A small gearmotor drives a turntable by toothed belt. It hangs, shaft up, from a shelf between two pillars. 50 shelves a year.

Datum: gearbox face z 0, motor axis x 0, y 0; the table's axis lies 103.6 away along +x.

- Gearbox: 36 across, pilot 22 across and 2 high, shaft 8, four M3 threads on a 28 mm circle at 45°.
- Pillars: tops at z 0, each 38.1 x 9.5, centred at y ±31, with M4 threads at x ±12.
- The motor pulley's hub, 18 across, turns from z 5.35 upward.
- The belt runs at z 17.9. At the clutch's limit of 1.2 N m, on a pitch radius of 14.3, it pulls with 84 N toward the table.
- The belt has no tensioner; the motor must move 2 either way along x.

Height is what is scarce: the pulley's hub turns 5.35 above the gearbox face. Stock plate of 4.76 fits under it with 0.6 to spare.

The shelf is a flat 44 x 76 plate, milled from 6061-T6. Its four M4 slots, 4.5 wide, lie along the line between the shafts and let the whole motor move 2 either way. That tensions the belt without an idler. The 84 N belt pull is held by clamping the plate on the pillars.

From below, a 22.1 seat, 2.2 deep, centres the gearbox on its pilot, so the four M3 screws only clamp. A 14 mm hole clears the shaft and leaves a ledge over the pilot. The M3 holes are countersunk from above, inside the rows of slots.

CAD program (CadQuery, mm):

```python
"""Motor shelf."""

import cadquery as cq

PLATE_5 = 4.76
SEAT_LEAD = 0.5  # the chamfer at the gearbox's seat
CLEAR = {3: 3.4, 4: 4.5, 5: 5.5}
COUNTERSINK = {3: 6.8, 4: 9}
PILOT_H = 2
SHELF = (44, 76)
PILLAR_Y, PILLAR_SCREW_PITCH, BELT_TAKE_UP = 31, 24, 4
GEARBOX_SCREWS = 28
GEARBOX_PILOT = 22
GEARBOX_SEAT, SHELF_BORE = GEARBOX_PILOT + 0.1, 14

# Origin: on the gearbox's face. Its slots tension the table belt
shelf = (
    cq.Workplane("XY")
    .rect(*SHELF)
    .extrude(PLATE_5)
    .edges("|Z")
    .fillet(4)
    # Seats with a lead-in.
    .faces("<Z")
    .workplane(origin=(0, 0, 0))
    .hole(GEARBOX_SEAT, PILOT_H + 0.2)
    .faces("<Z")
    .edges(cq.selectors.NearestToPointSelector((0, 0, 0)))
    .chamfer(SEAT_LEAD)
    .faces(">Z")
    .workplane(origin=(0, 0, PLATE_5))
    .hole(SHELF_BORE)
    .faces(">Z")
    .workplane(origin=(0, 0, PLATE_5))
    .polarArray(GEARBOX_SCREWS / 2, 45, 360, 4)
    .cskHole(CLEAR[3], COUNTERSINK[3], 90)
    .faces(">Z")
    .workplane(origin=(0, 0, PLATE_5))
    .rarray(PILLAR_SCREW_PITCH, 2 * PILLAR_Y, 2, 2)
    .slot2D(BELT_TAKE_UP + CLEAR[4], CLEAR[4])
    .cutThruAll()
)

result = shelf
```
